A small door on a toy's play board covers a patch of the board until a child opens it. The board slopes at 65° to the floor.

Datum: the lower of two steel hinge posts that stand square on the board.
- The second post is 36 mm higher up the board. Both are 4 mm in diameter and 7 mm tall.
- Each has a 2.2 mm eye, 4.5 mm above the board, in line with the other.
- Other toys begin 24 mm below the datum, 72 mm above it and, on the side to which the door opens, 59 mm from the hinge line. A gear 57 mm across, centred 72 mm above the datum and 77 mm to that side, cuts into the corner.
- The door opens at least 90° and rests shut by its own weight.
- It must hold when the free edge is pulled with 90 N along the hinge.
- 20,000 a year.

Hinge leaves would need tiny screws in thin wood, so the door itself becomes the hinge. Two 2 mm steel dowel pins, pressed into 1.8 mm holes along its left edge, pass through the posts' eyes. Each post stands in a slot 4.6 mm wide and 7 mm deep, which breaks through the door's face.

One hole for both pins would be about 57 mm deep at 1.8 mm, too deep to drill straight. I drill one from the bottom edge and one from the arch.

The door is 54 x 68 mm. It reaches 50.5 mm from the hinge line, so it clears the next toy when it swings right over. The 90 N pull puts 90 × 50.5 / 36 = 126 N across each post, and 155 N on one that also takes the 90 N itself.

I choose 6 mm plywood. The pins lie at mid-thickness, so the hinge edge stands 1.5 mm off the board and the free edge rests on it. The edges are rounded by 1.5 mm.

The part in FreeCAD (millimetres):

```python
"""Door, shut. The origin is the lower corner of its hinge edge, on its back; x runs to the free edge, y up the board and z away from it.
The brief's datum, the lower post, stands at x = 3.5, y = 10."""

import FreeCAD as App
import Part
from FreeCAD import Vector

ROUND = 1.5
DOOR_W = 54
DOOR_H = 68
DOOR_T = 6
DOOR_CORNER = 2
DOOR_CROWN = 32
DOOR_SHOULDER = 18
HINGE_U = 3.5
POST_V = (10, 46)
HINGE_BORE = 1.8
HINGE_SEATS = ((22, -1), (34, 1))  # each hole's floor and way out: one hole would be too deep to drill, so the upper opens on the arch
DOOR_SLOT_W, DOOR_SLOT_DEEP = 4.6, 7


def is_upright(edge):
    return abs(edge.tangentAt(edge.FirstParameter).z) > 0.99


def door_blank():
    spring = DOOR_H - DOOR_CROWN + (DOOR_CROWN ** 2 - (DOOR_W / 2) ** 2) ** 0.5
    left, right = Vector(0, spring, 0), Vector(DOOR_W, spring, 0)
    sides = Part.makePolygon([left, Vector(0, 0, 0), Vector(DOOR_W, 0, 0), right])
    arch = Part.Arc(right, Vector(DOOR_W / 2, DOOR_H, 0), left).toShape()
    blank = Part.Face(Part.Wire(sides.Edges + [arch])).extrude(Vector(0, 0, DOOR_T))
    shoulders = [e for e in blank.Edges if is_upright(e) and e.CenterOfMass.y > DOOR_H / 2]
    blank = blank.makeFillet(DOOR_SHOULDER, shoulders)
    corners = [e for e in blank.Edges if is_upright(e) and e.CenterOfMass.y < DOOR_H / 2]
    return blank.makeFillet(DOOR_CORNER, corners)


def door_slots():
    slots = []
    r = DOOR_SLOT_W / 2
    for v in POST_V:
        low = Vector(DOOR_SLOT_DEEP - r, v - r, 0)
        high = Vector(DOOR_SLOT_DEEP - r, v + r, 0)
        sides = Part.makePolygon([
            high,
            Vector(-DOOR_SLOT_DEEP, v + r, 0),
            Vector(-DOOR_SLOT_DEEP, v - r, 0),
            low,
        ])
        end = Part.Arc(low, Vector(DOOR_SLOT_DEEP, v, 0), high).toShape()
        slots.append(Part.Face(Part.Wire(sides.Edges + [end])).extrude(Vector(0, 0, DOOR_T)))
    return slots


door = door_blank()
door = door.makeFillet(ROUND, [e for e in door.Edges if not is_upright(e)])
for slot in door_slots():
    door = door.cut(slot)
for v, way in HINGE_SEATS:
    bore = Part.makeCylinder(HINGE_BORE / 2, DOOR_H, Vector(HINGE_U, v, DOOR_T / 2), Vector(0, way, 0))
    door = door.cut(bore)

result = door
Part.show(result)
```
